When a cook clicks the foot onto a hand blender, this part must find the motor's driver by itself and then turn the shaft. Datum: its open end, toward the motor.

- Driver: 8 mm across, 5.6 mm at the root, six grooves 1.6 mm wide; it enters 6.9 mm. Sizes are nominal; the driver has the clearance.
- Shaft: stainless steel, its end at 9.5 mm, 4.5 mm across for 8 mm and knurled there, which adds 0.2 mm. The joint is permanent.
- A fixed seal's face lies at 18.2 mm; do not touch it. The shaft can shift 0.25 mm toward it.
- Surrounding bore: 24 mm.
- Up to 15,000 rpm; 1 N m at stall; no axial load.
- Quiet, without grease; splashed when rinsed.
- 200,000 a year.

Acetal runs quietly against the driver without grease, barely takes up water and moulds to size, splines included. The splines lie along the pull of the mould.

The socket is 8 mm across and 8 mm deep, with six splines reaching in to 5.6 mm. They end in points with flanks 25° off the axis, which turn the rotor into mesh as the foot is pushed on, but only if the driver's lands are pointed too. Blunt lands would stop the points in about six positions of ten. An 0.8 mm chamfer at the mouth centres the driver. About 3.8 mm of full spline engages, so at stall each flank carries 49 N, or 11 MPa if all six share. The driver is given no points: before the coupler is made, its lands need some at 45° to the axis, cut within the 6.9 mm. That leaves about 2.9 mm engaged, at 14 MPa.

Behind a 1.5 mm floor, a 4.42 mm bore presses onto the knurl until the floor meets the shaft's end. Torque there gives under 5 MPa round the knurl. The outside is 12 mm round the socket and 9.6 mm at the far end, which keeps the walls fairly even. At 17.5 mm long, it clears the seal by 0.45 mm.

CAD program (CadQuery, mm):

```python
"""Coupler. Pressed on until the floor of its bore meets the shaft's end. The pointed splines turn the rotor into mesh with the driver, whose lands must be pointed too."""

from math import radians, tan
import cadquery as cq

DRAFT, CORNER_R = 1, 0.8  # draft outside, in degrees (the socket has half), and the radius on the outside's step
PRESS = 0.08  # interference of the knurled fits, on the diameter; the knurl adds 0.2
CHAMFER = 0.3
LEAD_L = 1
KNURL_D, KNURL_L = 4.5, 8
COUPLER_D, COUPLER_NECK, COUPLER_FLOOR, MOUTH = 12, 9.6, 1.5, 0.8
SPLINES, SOCKET_D, SOCKET_DEPTH, SPLINE_W, SPLINE_BORE = 6, 8, 8, 1.6, 5.6
POINT_ANGLE, POINT_RAKE = 25, 30  # the splines' pointed ends: flanks off the axis, and the ridge's fall toward it
COUPLER_L = SOCKET_DEPTH + COUPLER_FLOOR + KNURL_L


def rise(run, angle=DRAFT):
    return run * tan(radians(angle))


r, neck, bore, socket = COUPLER_D / 2, COUPLER_NECK / 2, (KNURL_D - PRESS) / 2, SOCKET_D / 2
step, floor = SOCKET_DEPTH + 2, COUPLER_L - KNURL_L
half, lean = SPLINE_W / 2, rise(SOCKET_DEPTH, DRAFT / 2)
point = MOUTH + rise(half, 90 - POINT_ANGLE)

profile = (
    cq.Workplane("YZ", origin=(socket + CHAMFER, 0, 0))
    .polyline([(0, MOUTH), (half, point), (half + lean, floor), (-half - lean, floor), (-half, point)])
    .close()
)
inward = cq.Vector(-1, 0, rise(1, POINT_RAKE)) * (SPLINE_BORE / 2)
spline = (
    cq.Workplane(obj=cq.Solid.extrudeLinear(profile.val(), [], inward))
    .intersect(cq.Workplane("XY").circle(r).extrude(SOCKET_DEPTH))
    .cut(cq.Workplane(obj=cq.Solid.makeCone(SPLINE_BORE / 2, SPLINE_BORE / 2 - lean, SOCKET_DEPTH)))
)

points = [
    (socket + MOUTH, 0), (r, 0), (r - rise(SOCKET_DEPTH), SOCKET_DEPTH), (neck + rise(KNURL_L), step), (neck, COUPLER_L),
    (bore + CHAMFER, COUPLER_L), (bore, COUPLER_L - LEAD_L), (bore, floor), (0, floor),
    (0, SOCKET_DEPTH), (socket - lean, SOCKET_DEPTH), (socket, MOUTH),
]
section = (
    cq.Sketch()
    .polygon([*points, points[0]])
    .vertices(cq.selectors.BoxSelector((neck, SOCKET_DEPTH - 1, -1), (r, step + 1, 1)))
    .fillet(CORNER_R)
    .reset()
)
coupler = cq.Workplane("XZ").placeSketch(section).revolve(360, (0, 0, 0), (0, 1, 0))
for i in range(SPLINES):
    coupler = coupler.union(spline.rotate((0, 0, 0), (0, 0, 1), i * 360 / SPLINES))

result = coupler
```
